- Lines the eye at each end of a trailer leaf spring, which rocks on a fixed 5/8 inch (15.875 mm) bolt.
- The eye is rolled from bar and left as rolled: 21.925 mm bore, 44.45 mm wide, with an open seam. It springs open slightly when something is pressed in.
- The hanger's cheeks are 47 mm apart and stop the part from working out endwise.
- Radial load: 3,435 N, and 6,360 N on bumps.
- No grease, ever; sand and salt water get in.
- An owner must be able to drive the old one out and fit a new one of a stock outside size.
- 40,000 a year, at low cost.

No grease and a low price point to a plain PA6 nylon sleeve, injection moulded. Over the bolt's width, and with the end chamfers taken off, the pressure is 5 MPa, or about 9 MPa on bumps.

The outside is the stock 7/8 inch, 22.225 mm, so it presses in with 0.3 mm of grip. A rolled eye needs that much, because it opens a little and isn't bored true. The bore starts at 16.5 mm and closes to about 16.25 mm, which leaves the bolt some 0.4 mm of play.

The sleeve is as long as the eye is wide, so it uses all the bearing length and still clears the cheeks. Each end tapers at 20° for 1.5 mm down to 21.1 mm, so it starts into the eye by hand. The mould parts on a plane through the axis, which lets the outside stay straight. The bore is reamed after moulding, and 0.6 mm chamfers help the bolt in.

The part in CadQuery (millimetres):

```python
"""Bush."""

from math import radians, tan
import cadquery as cq

LEAF_W = 44.45  # 1 3/4 inch, for a hanger 47 to 50 wide inside
BUSH_D = 22.225  # the standard 7/8 inch spring bush
BUSH_BORE = 16.5  # straight; pressed in, it closes to 16.25 and runs on a 5/8 inch bolt
BUSH_CHAMFER = 0.6
BUSH_LEAD_L = 1.5
BUSH_LEAD_ANGLE = 20

end, outer_r, bore_r = LEAF_W / 2, BUSH_D / 2, BUSH_BORE / 2
bush = (
    cq.Workplane("XZ")
    .polyline([
        (bore_r, 0),
        (outer_r, 0),
        (outer_r, end - BUSH_LEAD_L),
        (outer_r - BUSH_LEAD_L * tan(radians(BUSH_LEAD_ANGLE)), end),
        (bore_r + BUSH_CHAMFER, end),
        (bore_r, end - BUSH_CHAMFER),
    ])
    .close()
    .revolve(360, (0, 0, 0), (0, 1, 0))
    .mirror("XY", union=True)
)

result = bush
```
